- Moves 12 to 16 m³/h of filtered pool water upward through a robot's pump duct.
- Heights are from the top of the motor's seal cap, which stands still.
- Shaft: 8 mm with a flat at 7 mm from height 1 up, ending at 15.5; M4 thread, 10 deep, in its end.
- Duct: 67 mm bore, lowered over the fitted impeller. Four ledges in it, 6 mm wide and 90 degrees apart, reach in to radius 30.1 and begin at height 23.5.
- Guard bars lie at 24.
- 2,800 rpm, anticlockwise from above; 0.25 N m rated, 0.5 peak.
- Chlorinated water, 5 to 36 °C, with fine grit.
- 20,000 a year.

Four blades on a 15 mm hub, 63.6 mm across, leave 1.7 mm to the duct for grit and for errors in the duct's position. That costs some pressure. The blades twist because speed grows with radius: at 2,800 rpm the tip moves at 9.3 m/s and the water rises at 1.0 to 1.3. The pitch falls from about 51 degrees at the hub to 19 at the tip.

Seen from above, each blade covers less than 70 of its 90 degrees. So cavity and core can meet between the blades and the mould needs no slides, and the same gaps let the impeller be drawn up past the duct's ledges, which stay 5 mm above its hub. PP-GF30 is stiff and takes up hardly any water.

The D-shaped bore is 14 mm deep and carries the torque. Above it 3 mm of hub rests on the shaft's end, where an M4 screw clamps it. The underside then runs 1.5 mm above the seal cap.

CAD program (CadQuery, mm):

```python
"""Impeller. z = 0 is its underside, 1.5 mm above the seal cap. TOWER_Z (the motor's face) and IMPELLER_Z (that underside) are heights in the robot."""

import math
import cadquery as cq

FINE_DRAFT = 0.6
CLEAR_D = 4.6
SHAFT_D = 8
SHAFT_FLAT = 7
PUMP_SHAFT_L = 47
TOWER_Z = 148
IMPELLER_Z, IMPELLER_D, IMPELLER_HUB_D, IMPELLER_H, BLADES = 181, 63.6, 15, 17, 4
BLADE_SECTIONS = [(5, 3.4, 6), (20, 13, 7), (33, 20, 6.5)]  # radius, half chord seen from above, half rise
BLADE_LEAN = 4  # of the mould's steps between the blades


def slope(degrees):
    return math.tan(math.radians(degrees))


def d_section(play=0):
    """The section of a motor shaft at its flat."""
    radius, flat = SHAFT_D / 2 + play, SHAFT_FLAT - SHAFT_D / 2 + play
    half = math.sqrt(radius**2 - flat**2)
    return cq.Workplane("XY").moveTo(flat, -half).lineTo(flat, half).threePointArc((-radius, 0), (flat, -half)).close()


def blade_section(radius, chord, rise):
    """Across a blade: thick in the middle, with a land at each edge. Turning anticlockwise from above, its low edge leads and it lifts the water."""
    middle = IMPELLER_H / 2
    points = [(u * chord, middle - u * rise + v) for u, v in ((-1, -0.5), (0, -1.4), (1, -0.5), (1, 0.5), (0, 1.4), (-1, 0.5))]
    return (
        cq.Workplane("YZ", origin=(radius, 0, 0))
        .moveTo(*points[0])
        .threePointArc(points[1], points[2])
        .lineTo(*points[3])
        .threePointArc(points[4], points[5])
        .close()
        .val()
    )


def under_blade():
    """The room from below the hub up to the middle of a blade, as far out as the hub needs; its sides lean."""
    def section(radius, chord, rise):
        middle, half = IMPELLER_H / 2, chord + 0.3
        low, high = middle - rise * half / chord, middle + rise * half / chord
        points = [(-half - (high + 1) * slope(BLADE_LEAN), -1), (half + (low + 1) * slope(BLADE_LEAN), -1), (half, low), (-half, high)]
        return cq.Wire.makePolygon([cq.Vector(radius, y, z) for y, z in points], close=True)

    return cq.Workplane(obj=cq.Solid.makeLoft([section(*row) for row in BLADE_SECTIONS[:2]], True))


IMPELLER_BORE_L = TOWER_Z + PUMP_SHAFT_L - IMPELLER_Z

# under a blade the hub's draft is reversed
pad_r = (IMPELLER_HUB_D + 1) / 2
pad = cq.Workplane(obj=cq.Solid.makeCone(pad_r - IMPELLER_H * slope(FINE_DRAFT), pad_r, IMPELLER_H)).intersect(under_blade())

blade = cq.Workplane(obj=cq.Solid.makeLoft([blade_section(*row) for row in BLADE_SECTIONS], True)).intersect(
    cq.Workplane("XY", origin=(0, 0, -1)).circle(IMPELLER_D / 2).extrude(IMPELLER_H + 2)
)

impeller = (
    cq.Workplane("XZ")
    .moveTo(0, 0)
    .lineTo(IMPELLER_HUB_D / 2 + 0.2, 0)
    .lineTo(IMPELLER_HUB_D / 2, IMPELLER_H)
    .lineTo(0, IMPELLER_H)
    .close()
    .revolve(360, (0, 0, 0), (0, 1, 0))
    .faces(">Z")
    .edges()
    .fillet(1)
)
for k in range(BLADES):
    for body in (blade, pad):
        impeller = impeller.union(body.rotate((0, 0, 0), (0, 0, 1), k * 360 / BLADES))

impeller = impeller.cut(d_section(0.17).extrude(IMPELLER_BORE_L, taper=FINE_DRAFT))
impeller = impeller.cut(cq.Workplane("XY").circle(CLEAR_D / 2).extrude(IMPELLER_H + 1))

result = impeller
```
